Twelve of these in each motor, 600,000 a year, insulate the coils of a 220 V stator from its teeth while the winding runs at 135 °C. Measured outward from the tooth's shoe, which lies 25 mm from the motor's axis, a tooth 6 mm wide and 43 mm long (within 0.25) runs to a yoke whose flat is at 8.2 mm and whose corners between the teeth are rounded by 6 mm, with the next teeth 30° to either side; the yoke is slid over the finished coils from the front. Each coil has 46 turns of wire up to 0.68 mm thick, and its ends go to two 1 mm pins with 1.09 mm knurls, 8.4 mm out and 5.2 mm apart, which pass rearward into a circuit board whose face lies 28.5 mm behind the stack's middle.

Wall thickness is copper lost, so I want a plastic that fills thin walls: PBT with 30 per cent glass, V0 grade, injection moulded. The winding's 135 °C is near its limit for long use, so its ageing needs a test.

The bobbin is 8.05 mm long, 0.15 short of the yoke. Cheeks of 0.95 mm leave 6.15 mm between them, and nine wires take 9 x 0.68 = 6.12, so the layers lie in order. The wall round the tooth is at least 0.85 mm, and the window has 0.1 mm of play across the tooth and 0.6 along it.

The inner cheek is 13.2 mm wide, where the 30° pitch allows 13.4. The outer one is 16.8 mm wide and has a bevel and two cut corners at its front end, which lead the yoke on. At the rear a post holds the pins in 3 mm deep holes, and a 1 mm standoff seats the board.

The part in FreeCAD (millimetres):

```python
"""Bobbin."""

import math
import FreeCAD as App
import Part
from FreeCAD import Vector

SHEET, SHEETS = 0.5, 86  # bonded by their baking varnish; each stack is held to half a sheet
STACK = SHEET * SHEETS
TOOTH_W = 6
SHOE_AT = 25
YOKE_AT = 33.2
BOBBIN_PLAY, BOBBIN_END_PLAY, YOKE_PLAY = 0.1, 0.6, 0.15  # across the tooth, along the stack, and to the yoke
BOBBIN_L = YOKE_AT - SHOE_AT - YOKE_PLAY
BOBBIN_WALL, BOBBIN_CROWN, BOBBIN_DRAFT = 0.95, 0.15, 0.5
FORMER_WALL, FORMER_R, BOBBIN_MOUTH_R = 0.85, 0.8, 0.3
INNER_CHEEK, OUTER_CHEEK, CHEEK_CORNER, CHEEK_LEAD = (13.2, STACK + 9), (16.8, STACK + 12), 3, (0.25, 1)
POST, STANDOFF = (2.5, 8.4, 5.5), (2, 1)
PIN_D = 1
PIN_IN = 3
PIN_AT = 8.4
PIN_PITCH = 5.2


def lean(depth, angle):
    return depth * math.tan(math.radians(angle))


BOBBIN_MOUTH = [size + 2 * lean(BOBBIN_L, BOBBIN_DRAFT) for size in (TOOTH_W + BOBBIN_PLAY, STACK + BOBBIN_END_PLAY)]
FORMER = [size + 2 * FORMER_WALL for size in BOBBIN_MOUTH]


def prism(points, direction):
    return Part.Face(Part.makePolygon(points + points[:1])).extrude(direction)


def drafted_block(x, z, length, width, height):
    """A block from its low corner in x and z, centred on y = 0 and drafted towards both sides."""
    sections = []
    for y in (-width / 2, 0, width / 2):
        d = lean(abs(y), BOBBIN_DRAFT)
        points = [
            Vector(x + d, y, z + d),
            Vector(x + length - d, y, z + d),
            Vector(x + length - d, y, z + height - d),
            Vector(x + d, y, z + height - d),
        ]
        sections.append(Part.makePolygon(points + points[:1]))
    return Part.makeLoft(sections, True, True)


def former(x, length):
    """What the wire is wound on; its ends are crowned."""
    w, h = FORMER[0] / 2, FORMER[1] / 2
    outline = [(w, -h), (w, h), (0, h + BOBBIN_CROWN), (-w, h), (-w, -h), (0, -h - BOBBIN_CROWN)]
    solid = prism([Vector(x, y, z) for y, z in outline], Vector(length, 0, 0))
    corners = [e for e in solid.Edges if e.BoundBox.XLength > 1 and abs(e.CenterOfMass.y) > 1]
    return solid.makeFillet(FORMER_R, corners)


def cheek_corners():
    """The two corners that the outer cheek loses at its front end."""
    x, z, r = BOBBIN_L - 2 * BOBBIN_WALL, OUTER_CHEEK[1] / 2, CHEEK_CORNER
    corners = []
    for side in (-1, 1):
        y = side * OUTER_CHEEK[0] / 2
        points = [Vector(x, y + r, z), Vector(x, y, z + r), Vector(x, y - r, z), Vector(x, y, z - r)]
        corners.append(prism(points, Vector(3 * BOBBIN_WALL, 0, 0)))
    return corners


def bobbin_body():
    """The bobbin before its window and pin holes: x runs out along the tooth from its shoe."""
    back = -OUTER_CHEEK[1] / 2
    body = former(BOBBIN_WALL / 2, BOBBIN_L - BOBBIN_WALL)
    for x, (width, height) in ((0, INNER_CHEEK), (BOBBIN_L - BOBBIN_WALL, OUTER_CHEEK)):
        body = body.fuse(drafted_block(x, -height / 2, BOBBIN_WALL, width, height))
    body = body.removeSplitter()
    for corner in cheek_corners():
        body = body.cut(corner)

    # lead-in for the yoke
    a, b = CHEEK_LEAD
    lead = [
        Vector(BOBBIN_L + x, -OUTER_CHEEK[0], -back + z)
        for x, z in ((-2 * a, b), (a, -2 * b), (a, b))
    ]
    body = body.cut(prism(lead, Vector(0, 2 * OUTER_CHEEK[0], 0)))

    # post for the two pins
    post = drafted_block(BOBBIN_L - BOBBIN_WALL, back, *POST)
    body = body.fuse(post).removeSplitter()

    # seat of the connection board
    seat = Part.makeBox(
        STANDOFF[0], STANDOFF[0], STANDOFF[1] + 0.5,
        Vector(PIN_AT - STANDOFF[0] / 2, -STANDOFF[0] / 2, back - STANDOFF[1]),
    )
    return body.fuse(seat).removeSplitter()


def rounded_rectangle(x, width, height, r):
    w, h = width / 2 - r, height / 2 - r
    corners = []
    for y, z, start in ((w, h, 0), (-w, h, 90), (-w, -h, 180), (w, -h, 270)):
        angles = [math.radians(start + turn) for turn in (0, 45, 90)]
        corners.append([Vector(x, y + r * math.cos(a), z + r * math.sin(a)) for a in angles])
    edges = []
    for i, corner in enumerate(corners):
        edges.append(Part.Arc(*corner).toShape())
        edges.append(Part.LineSegment(corner[2], corners[(i + 1) % 4][0]).toShape())
    return Part.Wire(edges)


def bobbin_window():
    d = lean(BOBBIN_L, BOBBIN_DRAFT)
    width, height = BOBBIN_MOUTH
    mouth = rounded_rectangle(0, width, height, BOBBIN_MOUTH_R)
    end = rounded_rectangle(BOBBIN_L, width - 2 * d, height - 2 * d, BOBBIN_MOUTH_R - d)
    return Part.makeLoft([mouth, end], True, True)


bobbin = bobbin_body().cut(bobbin_window())
for y in (-PIN_PITCH / 2, PIN_PITCH / 2):
    bobbin = bobbin.cut(Part.makeCylinder(PIN_D / 2, PIN_IN, Vector(PIN_AT, y, -OUTER_CHEEK[1] / 2)))

result = bobbin.removeSplitter()
Part.show(result)
```
